A robot vacuum has to pull itself over carpet and up 20 mm door sills on two driven wheels. This part gives each wheel its grip.

- Hub: ABS, 19.4 mm wide, 60 mm across at one side and 59.6 mm at the other.
- The axle runs 35 mm above the floor.
- From the hub's mid-plane, the wheel housing is 11.4 mm away on one side, narrowing to 10.9 mm under its roof, and the gear case 11 mm on the other.
- The housing's roof is 36 mm above the axle.
- Each wheel carries up to 20 N and pulls with up to 20 N.
- It must not creep on the hub, mark floors or thump on hard ones.
- Speed 0.3 m/s; dust, hair and mop water.
- 600,000 a year.

Grip and a firm hold on the hub come together if a soft TPE is injected straight over the ABS hub. It must be a grade made to bond to ABS, since the hub is smooth and many soft TPEs don't stick to it. There is no ring to stretch on, and nothing to creep under the 20 N pull.

The tyre is 70 mm across and as wide as the hub, 19.4 mm, which leaves 1.3 mm to the gear case and, under the roof, 1.2 mm to the housing's wall. A band about 2.8 mm thick carries blocks 2.2 mm high, whose edges catch on a sill and in carpet.

There are two rows of 20 blocks, set half a pitch apart. Each block fills 56 % of its pitch, so one row's blocks overlap the gaps of the other by 6 % of the pitch at each end. Some block always touches the floor, and the wheel doesn't drop into a gap on tiles.

The rows also suit the mould. It parts between them, and each row draws out to its own side with 1° of draft.

CAD program (build123d, mm):

```python
"""Tyre."""

import math
from build123d import *

DRAFT = 0.6
WHEEL_D = 70
TYRE_W = 19.4
HUB_D = 60
TREAD_BLOCKS = 20
TREAD_H = 2.2


def polar(radius, angle, centre=(0, 0)):
    return (centre[0] + radius * math.cos(math.radians(angle)), centre[1] + radius * math.sin(math.radians(angle)))


def discs(d, *centres):
    with BuildSketch() as sketch:
        with Locations(*(centres or [(0, 0)])):
            Circle(d / 2)
    return sketch.sketch


def sector(inner, outer, start, end, centre=(0, 0)):
    with BuildSketch() as sketch:
        with BuildLine():
            for radius in (inner, outer):
                ThreePointArc(*(polar(radius, angle, centre) for angle in (start, (start + end) / 2, end)))
            for angle in (start, end):
                Line(polar(inner, angle, centre), polar(outer, angle, centre))
        make_face()
    return sketch.sketch


def drafted(sketch, start, end, draft=DRAFT, plane=Plane.XY):
    """A sketch drawn at the height start and extruded to the height end, growing slimmer by the draft."""
    solids = []
    for face in sketch.faces():
        face = face if face.normal_at().Z > 0 else -face
        solid = Solid.extrude(face, (0, 0, end - start))
        if draft:
            solid = solid.draft([f for f in solid.faces() if abs(f.normal_at().Z) < 0.5], Plane.XY if end > start else Plane.YX, draft)
        solids.append(solid.moved(plane.offset(start).location))
    return solids


def pad(sketch, start, end, draft=DRAFT, plane=Plane.XY):
    add(drafted(sketch, start, end, draft, plane))


def hub_body():
    return drafted(discs(HUB_D), TYRE_W / 2, -TYRE_W / 2)[0]


pitch, base = 360 / TREAD_BLOCKS, WHEEL_D / 2 - TREAD_H
with BuildPart() as tyre:
    for way in (1, -1):
        middles = [pitch * (k + (way < 0) / 2) for k in range(TREAD_BLOCKS)]
        blocks = [sector(base - 1, WHEEL_D / 2, middle - 0.28 * pitch, middle + 0.28 * pitch) for middle in middles]
        pad(discs(2 * base) + blocks, 0, way * TYRE_W / 2, 1)
    add(hub_body(), mode=Mode.SUBTRACT)

result = tyre.part
```
